When a van brakes hard, a row of battery cells is thrown sideways and presses with 2.1 kN, along its lower edge, on a stop that lies in the corner of the steel tray. The corner has an inside radius of 1.5; from the tray's flange to the row there are 17.15 mm, a clamping rod's sleeve runs 18 above the tray's bottom, and clamp plates close the space 609 apart. Nuts 7.9 across and 2 high stand on the flange 8 above the bottom, at −191.5, −20.5 and 150.5 from the row's middle, with screw tips 3 mm beyond them. The stop must neither conduct nor feed a fire, and 1,200 are used each year.

A long bar spreads the push: 2.1 kN over 600 mm and a 12 mm flat is only 0.3 MPa, so plastic is ample. Flame-retardant ABS insulates as well, and as extruded square bar it needs only sawing and drilling.

The section is 16 × 16. That leaves 1.15 mm to the row, so the cells are caught before they gather speed, and 2 mm under the rod's sleeve. Edges rounded to 2 clear the tray's inside radius. At 600 long it leaves 4.5 mm to each clamp plate. It is laid in the empty tray and pushed sideways over the nuts before clamp and cells are set down: after that the sleeve is in its way, and the nuts leave only 15.15 mm beside the row.

Three cross holes of 9 mm, drilled in a jig, go over the nuts. They run right through, which gives the screw tips room and lets the same bar serve on either side of the row.

The part in CadQuery (millimetres):

```python
"""Kerb. Lies in the corner of a tray, under the lower rod. Origin: middle of its underside, beside the row's middle."""

import cadquery as cq

DEPTH = 718
SHEET = 1.5  # thickness of the tray
MID_Y = DEPTH / 2
SCREW_EDGE, SCREW_PITCH = 9.5, 171  # screw rows: from a tray's outer face, and along the side
SIDE_SCREWS_Y = [MID_Y + SCREW_PITCH * k for k in range(-2, 3)]
CELL_T = 71.7
CELLS = 8  # a tier
LINER = 1
SEPARATOR = 0.5
FOAM_SQUEEZED = 3.7
CELL_PITCH = CELL_T + SEPARATOR + FOAM_SQUEEZED
SHIMS = 2  # at each end, as thick as a liner
STACK = (CELLS - 1) * CELL_PITCH + CELL_T + 2 * (1 + SHIMS) * LINER
STACK_REAR = 684
STACK_Y = STACK_REAR - STACK / 2
PACKER_LENGTH = 600
KERB, KERB_CORNER, KERB_HOLE = 16, 2, 9  # the holes clear the tray's clinch nuts
KERB_HOLES = [(y - STACK_Y, SCREW_EDGE - SHEET) for y in SIDE_SCREWS_Y[1:-1]]

holes = (
    cq.Workplane("YZ", origin=(-KERB, 0, 0))
    .pushPoints(KERB_HOLES)
    .circle(KERB_HOLE / 2)
    .extrude(2 * KERB)
)

result = (
    cq.Workplane("XY")
    .box(KERB, PACKER_LENGTH, KERB, centered=(True, True, False))
    .edges("|Y")
    .fillet(KERB_CORNER)
    .cut(holes)
)
```
